- Datum: centre of the face on the robot bracket; x points toward the tool's front.
- The part joins a round tool housing to that bracket and must locate both repeatably.
- Bracket: M6 screws at x = ±12, y = ±35, entering from below. Two 6 mm dowels at x = 0, y = ±20 stand up to 7 proud.
- Housing: a flat seat 32 wide, with M5 threads at x = -10 and 15, y = ±12.5, at least 7.5 deep. Two 4 mm dowels at x = ±15, y = 0 stand 4 out of it.
- The housing's front face is at x = 20; the part should end level with it.
- Load: 30 N sideways, 156 ahead of the datum and 73 above it. Filings and oil mist.
- 300 a year.

Everything here is a flat face or a hole square to it, so I mill a 40 x 80 x 10 plate from 6061. The bracket face, its threads and both locators are cut in one set-up, which keeps them true to each other.

The side load twists the joint by 30 × 0.156 = 4.7 N m. The two housing dowels, 30 apart, take that as about 156 N each, plus 15 N each of the side load itself, so the screws take no shear. The load also acts 63 above the housing's seat, and tips the housing by 30 × 0.063 = 1.9 N m. About the seat's edge, 28.5 from the far pair of screws, that pulls each of the two by about 33 N, which is little beside the few thousand that a tightened M5 clamps with.

One bracket dowel enters a round hole and the other a slot 7.5 long, so a small error in their spacing doesn't jam them. Both are 8 deep and leave a 2 mm floor.

The M5 heads are 5 high and must lie below the bracket face. Counterbores 5.5 deep leave 4.5 under them. The front pair, 10.5 across, would break through the edge by 0.25, so I open them to the front cleanly.

The model, in CadQuery:

```python
"""Foot."""

import cadquery as cq

DOWEL_FIT = 0.02  # a dowel's hole is reamed so much under in one piece, and over in the other
LEAD = 0.5
CLEAR = {2.5: 2.9, 3: 3.4, 4: 4.5, 5: 5.5}
DRUM_L = 61
COVER_T = 6
DRUM_X = COVER_T + DRUM_L
FOOT_L, FOOT_W, FOOT_T, FOOT_R = 40, 80, 10, 5
MOUNT_M, MOUNT_GRID = 6, (24, 70)
LOCATOR_D, LOCATOR_DEEP, LOCATOR_SPAN, LOCATOR_SLOT = 6, 8, 40, 7.5
FOOT_M = 5
FOOT_SCREW_X = (37, 62)
FOOT_SCREW_SPAN = 25
FOOT_BORE_D, FOOT_BORE_DEEP = 10.5, 5.5
FOOT_DOWEL_D = 4
FOOT_DOWEL_X = (32, 62)
FOOT_DOWEL_DEEP = 5
FOOT_X = DRUM_X - FOOT_L / 2
FOOT_SCREWS = [(x - FOOT_X, side * FOOT_SCREW_SPAN / 2) for x in FOOT_SCREW_X for side in (-1, 1)]
FOOT_DOWELS = [(x - FOOT_X, 0) for x in FOOT_DOWEL_X]

foot = (
    cq.Workplane("XY")
    .box(FOOT_L, FOOT_W, FOOT_T, centered=(True, True, False))
    .edges("|Z")
    .fillet(FOOT_R)
    .faces("<Z or >Z")
    .edges()
    .chamfer(LEAD)
    .faces(">Z")
    .workplane(origin=(0, 0, 0))
    .rarray(*MOUNT_GRID, 2, 2)
    .hole(MOUNT_M)
)

locators = (
    cq.Workplane("XY")
    .pushPoints([(0, -LOCATOR_SPAN / 2)])
    .circle(LOCATOR_D / 2)
    .pushPoints([(0, LOCATOR_SPAN / 2)])
    .slot2D(LOCATOR_SLOT, LOCATOR_D, 90)
    .extrude(LOCATOR_DEEP)
)
foot = foot.cut(locators)

# the front counterbores open to the front
counterbores = (
    cq.Workplane("XY")
    .pushPoints(FOOT_SCREWS[:2])
    .circle(FOOT_BORE_D / 2)
    .pushPoints([(x + FOOT_BORE_D / 2, y) for x, y in FOOT_SCREWS[2:]])
    .slot2D(2 * FOOT_BORE_D, FOOT_BORE_D)
    .extrude(FOOT_BORE_DEEP)
)
foot = foot.cut(counterbores)

foot = (
    foot.faces(">Z")
    .workplane(origin=(0, 0, 0))
    .pushPoints(FOOT_SCREWS)
    .hole(CLEAR[FOOT_M])
    .faces(">Z")
    .workplane(origin=(0, 0, 0))
    .pushPoints(FOOT_DOWELS)
    .hole(FOOT_DOWEL_D + DOWEL_FIT, FOOT_DOWEL_DEEP)
)

result = foot
```
